Seven infrared pairs look out through a dark window in a floor robot's bumper, and this part keeps each emitter's light from reaching its own receiver directly or off the window. Datum: body centre on the floor, angles from the nose, in mm. The pairs hang under a board at z 49.4, outer radius 153, at 0°, ±21°, ±35.5° and ±46.5°; emitter and receiver sit 4 either side of each line. Dock receivers at ±13.5° must see freely. The chassis wall, radius 154.6 to 158, is notched down to z 39.5 in front of the pairs. Two screw bosses at radius 143.5, ±29°, end at the same height. The bumper's inside comes as near as radius 161.8 when pushed. There is no load but vibration; 50,000 a year.

Light can cross in two ways, so each pair gets a T-shaped screen. A fin 1.6 mm thick stands between emitter and receiver. A bar 5.8 mm wide at its tip stops what the window mirrors back; the beams, 4 mm off the middle, pass outside it.

Fins and bars rise to z 49.2, 0.2 under the board. The tips reach radius 160.5, as near the window as the pushed bumper allows.

All seven stand on one curved base, 1.8 mm thick, inside the chassis wall. Only narrow tongues pass out through the notches, and nothing stands in front of the dock receivers. Two lugs take the screws.

The material is black ABS, which absorbs the stray light without paint. Its pigment must be carbon black; a black dye can let infrared through, as the dark window does. Everything rises from one flat underside, the fins and bars with 0.6° of draft, so a plain two-part mould makes it.

The model, in build123d:

```python
"""Sensor baffle. A fin stands between each emitter and its receiver; the bar at its tip stops what the bumper's window mirrors back. Angles here count from +x, so the nose is at 270 degrees."""

from math import acos, atan2, cos, degrees, hypot, pi, radians, sin
from build123d import *

RIB = 1.6
DRAFT = 0.6
SMALL_HOLE = 2.5
SENSOR_SILL = 39.5
BOARD_THICK = 1.6
EYE_BOARD_Z = 51
EYE_ANGLES = (223.5, 234.5, 249, 270, 291, 305.5, 316.5)
BAFFLE_R, BAFFLE_TIP, BAFFLE_BASE, BAFFLE_SCREW_R, BAFFLE_ANGLES = (146, 152, 160.5), 5.6, 1.8, 143.5, (241, 299)


def polar(r, angle, centre=(0, 0)):
    return centre[0] + r * cos(radians(angle)), centre[1] + r * sin(radians(angle))


def turn(point, angle, centre=(0, 0)):
    """The point turned about the origin and then moved to centre."""
    return polar(hypot(*point), degrees(atan2(point[1], point[0])) + angle, centre)


BAFFLE_SCREWS = [polar(BAFFLE_SCREW_R, a) for a in BAFFLE_ANGLES]


def circle(at, d):
    return [(*at, d / 2)]


def circles(points, d):
    return [circle(at, d) for at in points]


def slot(a, b, width):
    return [(*a, width / 2), (*b, width / 2)]


def rounded(points, radius=1.0):
    """A polygon with its corners rounded; a third figure in a point is that corner's own radius."""
    if sum(a[0] * b[1] - b[0] * a[1] for a, b in zip(points, points[1:] + points[:1])) < 0:
        points = points[::-1]
    arcs = []
    for before, corner, after in zip(points[-1:] + points[:-1], points, points[1:] + points[:1]):
        r, at = corner[2] if len(corner) > 2 else radius, Vector(corner[:2])
        back, on = (Vector(before[:2]) - at).normalized(), (Vector(after[:2]) - at).normalized()
        centre = at + (back + on).normalized() * (r / sin(acos(back.dot(on)) / 2))
        arcs.append((centre.X, centre.Y, r if on.cross(back).Z > 0 else -r))
    return arcs


def oblong(x0, x1, y0, y1, radius=1.0):
    return rounded([(x0, y0), (x1, y0), (x1, y1), (x0, y1)], radius)


def centred(at, length, width, radius=1.0, angle=0):
    return [(*turn((x, y), angle, at), r) for x, y, r in oblong(-length / 2, length / 2, -width / 2, width / 2, radius)]


def sketch(outline, grow=0):
    arcs = [(Vector(x, y), r + grow) for x, y, r in outline]
    if len(arcs) == 1:
        return Face(Wire.make_circle(arcs[0][1], Plane(arcs[0][0])))
    normals, edges = [], []
    for (a, ra), (b, rb) in zip(arcs, arcs[1:] + arcs[:1]):
        tilt = (ra - rb) / (b - a).length
        normals.append(atan2((b - a).Y, (b - a).X) - (acos(tilt) if abs(tilt) < 1 - 1e-9 else acos(round(tilt))))
    for k, (centre, r) in enumerate(arcs):
        start, end = normals[k - 1], normals[k]
        sweep = (end - start) % (2 * pi) if r > 0 else -((start - end) % (2 * pi))
        points = [centre + Vector(cos(a), sin(a)) * r for a in (start, start + sweep / 2, end)]
        following, radius = arcs[(k + 1) % len(arcs)]
        goal = following + Vector(cos(end), sin(end)) * radius
        edges.append(Edge.make_three_point_arc(*points))
        if (goal - points[2]).length > 1e-5:
            edges.append(Edge.make_line(points[2], goal))
    return Face(Wire(edges))


def polygon(points):
    return Face(Wire.make_polygon(points))


def prism(outline, start, end, draft=DRAFT, grow=0, on=Plane.XY):
    """The outline extruded from start, where it has its size, to end; it narrows by the draft on the way."""
    solid = Solid.extrude(sketch(outline, grow), (0, 0, end - start))
    if draft:
        sides = [face for face in solid.faces() if abs(face.normal_at().Z) < 0.5]
        solid = solid.draft(sides, Plane.XY, draft if end > start else -draft)
    return on.location * Pos(0, 0, start) * solid


def pad(outlines, start, end, draft=DRAFT, grow=0, on=Plane.XY, mode=Mode.ADD):
    add([prism(outline, start, end, draft, grow, on) for outline in outlines], mode=mode)


def pocket(outlines, start, end, draft=DRAFT, grow=0, on=Plane.XY):
    pad(outlines, start, end, draft, grow, on, Mode.SUBTRACT)


def holes(points, d, start, end, on=Plane.XY):
    pocket(circles(points, d), start, end, 0, on=on)


def ring(profile, at=(0, 0), arc=(0, 360)):
    """The profile of (radius, z) points revolved about an upright axis."""
    return Pos(*at) * Rot(0, 0, arc[0]) * Solid.revolve(Plane.XZ * polygon(profile), arc[1] - arc[0], Axis.Z)


def turned(profile, points=((0, 0),), arc=(0, 360), mode=Mode.ADD):
    add([ring(profile, at, arc) for at in points], mode=mode)


(inner, outer, tip), base = BAFFLE_R, SENSOR_SILL + BAFFLE_BASE
with BuildPart() as baffle:
    turned([(inner, SENSOR_SILL), (outer, SENSOR_SILL), (outer, base), (inner, base)], arc=(EYE_ANGLES[0] - 2, EYE_ANGLES[-1] + 2))
    pad([centred(polar((outer + tip) / 2 - 1, a), tip - outer + 2, BAFFLE_TIP + 0.4, 0.5, a) for a in EYE_ANGLES], SENSOR_SILL, base, 0)
    pad([slot(at, polar(inner + 2, a), 6.4) for at, a in zip(BAFFLE_SCREWS, BAFFLE_ANGLES)], SENSOR_SILL, base, 0)
    fins = [centred(polar((inner + tip) / 2, a), tip - inner - 0.4, RIB, 0.4, a) for a in EYE_ANGLES]
    pad(fins + [centred(polar(tip - 0.9, a), RIB, BAFFLE_TIP + 0.2, 0.4, a) for a in EYE_ANGLES], base, EYE_BOARD_Z - BOARD_THICK - 0.2)
    holes(BAFFLE_SCREWS, SMALL_HOLE, SENSOR_SILL, base)

result = baffle.part
```
